The first gear on a small servo motor's shaft turns at up to 13,200 rpm and passes on 2.2 mN m at stall. Its shaft is 1.5 mm (h6) and ends 3.4 mm above the motor's mounting face; 9.0 mm away runs a greased acetal wheel of 51 teeth, module 0.3, 20° pressure angle, shifted inward by 0.4 modules, between 1.9 and 2.9 mm above that face, and the pair must reduce by 5.67:1. The motor's boss ends at 1.4 and a fixed roof begins at 3.7; 200,000 a year.

A ratio of 5.67 against 51 teeth means nine teeth, and 60 teeth in all at module 0.3 give the 9.0 mm centres. Nine standard teeth would be badly undercut. Shifting the profile outward by 0.4 modules, which matches the wheel, removes most of that and raises the root to 2.19 mm across.

The bore is 1.49 mm, a light press on the shaft, and leaves 0.35 mm of wall under the teeth. Plastic that thin would creep and let go. Free-cutting brass C360 yields a little and keeps its grip, which need only carry 2.2 / 0.75 = 2.9 N at the shaft's surface. It also turns and hobs quickly.

The pinion is 1.8 mm long, from 1.6 to 3.4 above the motor's face. That covers the wheel with 0.3 and 0.5 mm to spare, ends flush with the shaft, and clears boss and roof.

The part in build123d (millimetres):

```python
"""Motor pinion. z = 0 is its lower end, 1.6 mm above the motor's mounting face."""

import math
from build123d import *

STAGE_1 = (0.3, 9, 51, 0.4, 20, 0.2)
PINION_H = 1.8
PINION_BORE = 1.49
ON_FOOT = (Align.CENTER, Align.CENTER, Align.MIN)


def polar(radius, angle):
    return radius * math.cos(angle), radius * math.sin(angle)


def involute_gear(z, module, teeth, shift, pressure_angle, thinning, toward):
    """A spur gear's section at height z, with one tooth pointing at the angle toward."""
    pressure = math.radians(pressure_angle)
    pitch = module * teeth / 2
    base, root, tip = pitch * math.cos(pressure), pitch + module * (shift - 1.25), pitch + module * (shift + 1)
    foot = root + 0.22 * module  # the rounded root ends here
    start = max(base, foot)
    half_at_base = (math.pi / 2 + 2 * shift * math.tan(pressure) - thinning) / teeth + math.tan(pressure) - pressure

    def half(radius):
        roll = math.acos(min(base / radius, 1))
        return half_at_base - math.tan(roll) + roll

    radii = [start + (tip - start) * (k / 4) ** 1.5 for k in range(5)]
    step = 2 * math.pi / teeth
    with BuildLine() as tooth:
        for side in (-1, 1):
            flank = [polar(r, side * half(r)) for r in radii]
            ThreePointArc(*flank[:3])
            ThreePointArc(*flank[2:])
            if foot < base:
                Line(polar(foot, side * half(start)), flank[0])
        ThreePointArc(polar(tip, -half(tip)), polar(tip, 0), polar(tip, half(tip)))
        ThreePointArc(polar(foot, half(start)), polar(root, step / 2), polar(foot, step - half(start)))
    with BuildSketch(Plane.XY.offset(z)) as section:
        make_face([edge.rotate(Axis.Z, toward + k * 360 / teeth) for k in range(teeth) for edge in tooth.edges()])
    return section.sketch


def pinion(z, stage, tooth_toward):
    module, teeth, _, shift, pressure_angle, _ = stage
    return involute_gear(z, module, teeth, shift, pressure_angle, 0, tooth_toward)


with BuildPart() as gear:
    extrude(pinion(0, STAGE_1, 0), PINION_H)
    Cylinder(PINION_BORE / 2, PINION_H, align=ON_FOOT, mode=Mode.SUBTRACT)

result = gear.part
```
